- A drone's survey antenna must stand upright on the roof, in the airstream at 18 m/s, with its cable hidden. This part carries it.
- Datum: the antenna's axis, and the top of a base plate bonded in the roof.
- Base plate: 58 wide and 16 long, M3 threads at 23.5 mm to each side, and an 11 mm cable hole in the middle.
- Roof: about 2 mm above the datum at the axis, falling some 5 mm over the 69 mm ahead.
- Antenna: 29 mm across, 30 high, 18 g.
- Its SMA jack goes in from below. From its seat the 1/4-36 thread stands 9 mm up, of which nut and antenna need 6.5. The body hangs 8 mm down, and the cable needs 5 mm more.
- Free roof: 79 mm ahead and 64 mm behind.
- Load: 4 g and wind. Sun and dust.
- 300 a year.

The jack sets the height. Cable and body need 13 mm above the base plate, and the wall that holds the jack may be 2.5 mm thick. The top is therefore put at 17.5 mm, which leaves 7 mm for the cable.

The top is round at the back, 32 mm across, so the 29 mm antenna sits fully on it. From there the body slopes down to a wider foot that narrows toward the front. It ends 69 mm ahead of the axis in a small step, 10 mm short of the end of the free roof.

The underside is cut to the roof's own curve, so the shell sits without a gap. Such a hollow double-curved shape is sintered in PA12, since a mould for 300 a year would cost more than it saves.

Two bosses, with their seats 6 mm up, stand on the base plate. The screw heads sink into the slope above them, so the shell itself is not squeezed. If the bosses ended at the seats, each head's 6.2 mm recess would break into the hollow: toward the antenna the shell's inner face lies about 3.5 mm above the seat, and dust and rain could reach the jack and the cable hole. Each boss, 8.4 mm across, therefore runs on up round its head into the shell; that leaves a closed collar 1.1 mm thick between the recess and the hollow.

The model, in FreeCAD:

```python
"""Pedestal. x points left, y aft and z up, from the aircraft's origin; the brief's datum lies at x = 0, y = -21, z = 276.5."""

import FreeCAD as App
import Part
from FreeCAD import Vector
import math


def sin(degrees):
    return math.sin(math.radians(degrees))


def cos(degrees):
    return math.cos(math.radians(degrees))


M3_CLEAR = 3.4
WING_Z, INCIDENCE, BLUNT_EDGE = 256, 3.2, 3
ROOT = (0, 302, 36, 12)


def foil(u, thick, camber):
    """Upper and lower height of the four-digit wing section at the fraction u of its chord."""
    half = 5 * thick * (0.2969 * u ** 0.5 - 0.126 * u - 0.3516 * u ** 2 + 0.2843 * u ** 3 - 0.1036 * u ** 4) + BLUNT_EDGE / 2 * u
    middle = camber * (1 - ((u - 0.4) / (0.4 if u < 0.4 else 0.6)) ** 2)
    return middle + half, middle - half


def plain(y, top, keel, half, roundness=0):
    """A hull row without a wing fairing."""
    return y, top, keel, half, half, top - 0.18 * (top - keel), top - 0.3 * (top - keel), roundness


def winged(y, top, keel, half, reach):
    """A hull row whose fairing runs out into the wing's root section."""
    return y, top, keel, half, reach, *(WING_Z - y * sin(INCIDENCE) + z for z in foil(y / ROOT[1], *ROOT[2:])), 0


POD_END = 432
POD_ROWS = [plain(-205, 264, 122, 75), plain(-170, 268, 120, 77), plain(-135, 271, 118.5, 78.5), plain(-102, 273, 118, 79), (-70, 275, 118, 79, 80, 249, 231, 0),
            (-42, 277, 118, 78.5, 86, 254, 238, 0), (-18, 278.5, 118.5, 78, 101, 258, 244, 0), (0, 279.5, 119, 77.5, 124, 263, 247, 0),
            winged(18, 280.5, 119.5, 77, 146), winged(42, 281.5, 120, 76.5, 158), winged(75, 282, 121, 76, 160), winged(120, 281, 123, 75, 160), winged(165, 279, 126, 73.5, 160),
            winged(210, 275, 132, 70.5, 160), winged(250, 270, 143, 64, 158), winged(282, 265, 156, 56.5, 147), (302, 261, 164, 52, 122, 241.5, 236, 0),
            (315, 258.5, 169, 48.5, 95, 241, 233, 0), (330, 255.5, 174, 45, 72, 240, 229, 0), (352, 251, 181, 41, 54, 238, 224, 0.1), (380, 245, 188, 34, 39, 234, 220, 0.35),
            (408, 240, 194, 26, 27, 230, 218, 0.7), plain(POD_END, 235.5, 198.5, 18.5, 1), plain(452, 231, 203, 12, 1)]
PEDESTAL_Y = -21
PEDESTAL_Z = (272, 294)
PEDESTAL_D = (72, 32)
PEDESTAL_NOSE = (-84, 26)
PEDESTAL_SCREW_X, PEDESTAL_SEAT = 23.5, 282.5
PEDESTAL_BASE_Z = (269.5, 276.5)
SMA_D = 6.35  # SMA jack, 1/4-36


def spline(poles):
    curve = Part.BSplineCurve()
    curve.buildFromPolesMultsKnots(poles, [4] + [1] * 8 + [4], list(range(10)), False, 3)
    return curve.toShape()


def hull_wire(y, top, keel, half, reach, upper, lower, roundness):
    flare, crown, side = reach - half, top - upper, lower - keel
    bare = max(1 - flare / 75, 0)
    boxy = [(0, top), (0.35 * half, top - 0.01 * half), (0.68 * half, top - 0.1 * crown - 0.01 * half), (0.92 * half + 0.35 * flare, upper + 0.55 * bare * crown), (reach, upper), (reach, lower),
            (half + 0.15 * flare, lower - 0.15 * bare * side), (half, lower - 0.25 * side), (half, keel + 0.35 * side), (0.8 * half, keel + 0.07 * side), (0.35 * half, keel + 0.01 * half), (0, keel)]
    oval = [(0, 1), (0.116, 1), *((1.02 * sin(a), 1.02 * cos(a)) for a in range(20, 180, 20)), (0.116, -1), (0, -1)]
    poles = [Vector(x + roundness * (u * half - x), y, z + roundness * ((top + keel + v * (top - keel)) / 2 - z)) for (x, z), (u, v) in zip(boxy, oval)]
    back = [Vector(-p.x, p.y, p.z) for p in poles[::-1]]
    return Part.Wire([spline(poles), spline(back)])


def hull(rows):
    return Part.makeLoft([hull_wire(*row) for row in rows], True, False, False, 8)


PEDESTAL_T = 2.5
PEDESTAL_REACH = 69  # its nose ends in a small step


def shape(less):
    (base, top), (nose_y, nose_d) = PEDESTAL_D, PEDESTAL_NOSE
    rims = []
    for z, big, small, reach in ((PEDESTAL_Z[0], base / 2, nose_d / 2, PEDESTAL_Y - nose_y), (PEDESTAL_Z[1], top / 2, top / 4, top / 2 - 5)):
        big, small = big - less, small - less
        lean = math.degrees(math.asin((big - small) / reach))
        a = Vector(big * cos(lean), PEDESTAL_Y - big * sin(lean), z)
        b = Vector(small * cos(lean), PEDESTAL_Y - reach - small * sin(lean), z)
        c, d = Vector(-b.x, b.y, z), Vector(-a.x, a.y, z)
        rims.append(Part.Wire([Part.LineSegment(a, b).toShape(),
                               Part.Arc(b, Vector(0, PEDESTAL_Y - reach - small, z), c).toShape(),
                               Part.LineSegment(c, d).toShape(),
                               Part.Arc(d, Vector(0, PEDESTAL_Y + big, z), a).toShape()]))
    return Part.makeLoft(rims, True, True)


outer, room = shape(0), shape(0.5).translated(Vector(0, 0, -PEDESTAL_T))
bosses = [shape(0.5).common(Part.makeCylinder(4.2, PEDESTAL_Z[1] - PEDESTAL_BASE_Z[1], Vector(x, PEDESTAL_Y, PEDESTAL_BASE_Z[1])))
          for x in (PEDESTAL_SCREW_X, -PEDESTAL_SCREW_X)]  # they run up into the shell, and so close the screw heads' recesses toward the hollow

pedestal = outer.cut(hull(POD_ROWS)).cut(room)
pedestal = pedestal.common(Part.makeCylinder(PEDESTAL_REACH, 60, Vector(0, PEDESTAL_Y, PEDESTAL_Z[1] - 30)))
pedestal = pedestal.cut(Part.makeCylinder(SMA_D / 2 + 0.2, 10, Vector(0, PEDESTAL_Y, PEDESTAL_Z[1] - 5)))
pedestal = pedestal.multiFuse(bosses).removeSplitter()
for x in (PEDESTAL_SCREW_X, -PEDESTAL_SCREW_X):
    pedestal = pedestal.cut(Part.makeCylinder(M3_CLEAR / 2, 20, Vector(x, PEDESTAL_Y, PEDESTAL_SEAT - 10)))
    pedestal = pedestal.cut(Part.makeCylinder(3.1, 15, Vector(x, PEDESTAL_Y, PEDESTAL_SEAT)))

result = pedestal
Part.show(result)
```
